- Two of these hold a bottle cage on top of a bicycle's main beam. Two are needed a year.
- The beam is a steel box tube, 32 mm wide with 8 mm corner radii and a 1.5 mm wall.
- Datum: the beam's centre line. The bosses stand in the middle of the beam's top face, 45 mm above that line and 63 mm apart, each over a 5.5 mm hole in the beam.
- The cage is held by M5 screws. With no cage fitted, an M5 × 6 screw closes the thread.
- Load: a full bottle with its cage, about 1 kg, shaken at 5 g: 50 N over the pair.
- The thread must be clean once the frame is finished.

A 1.5 mm tube wall holds barely two turns of an M5 thread, so the thread needs a body of its own. I turn a ring from S355 bar, which welds to the beam without trouble.

The corner radii leave a flat 32 − 2 × 8 = 16 mm wide. A boss 10 mm across stands on it with 3 mm on each side for the weld. At 5 mm high it gives the thread one diameter of engagement, ample for 50 N. A 6 mm screw then runs 1 mm into the hole below without touching the beam.

The hole is drilled in the lathe but tapped only after welding, because heat would distort a finished thread. Both outer edges have a 0.4 mm chamfer.

The part in OpenSCAD (millimetres):

```openscad
// Bottle boss. z = 0 is its foot on the beam's top face, 45 mm above the beam's centre line; z points away from the beam.

$fn = 96;

bottle_boss_h = 5;
chamfer = 0.4;

module spacer(d, hole, length) {
    rotate_extrude()
        polygon([
            [hole / 2, 0],
            [d / 2 - chamfer, 0],
            [d / 2, chamfer],
            [d / 2, length - chamfer],
            [d / 2 - chamfer, length],
            [hole / 2, length]
        ]);
}

spacer(10, 5, bottle_boss_h);
```
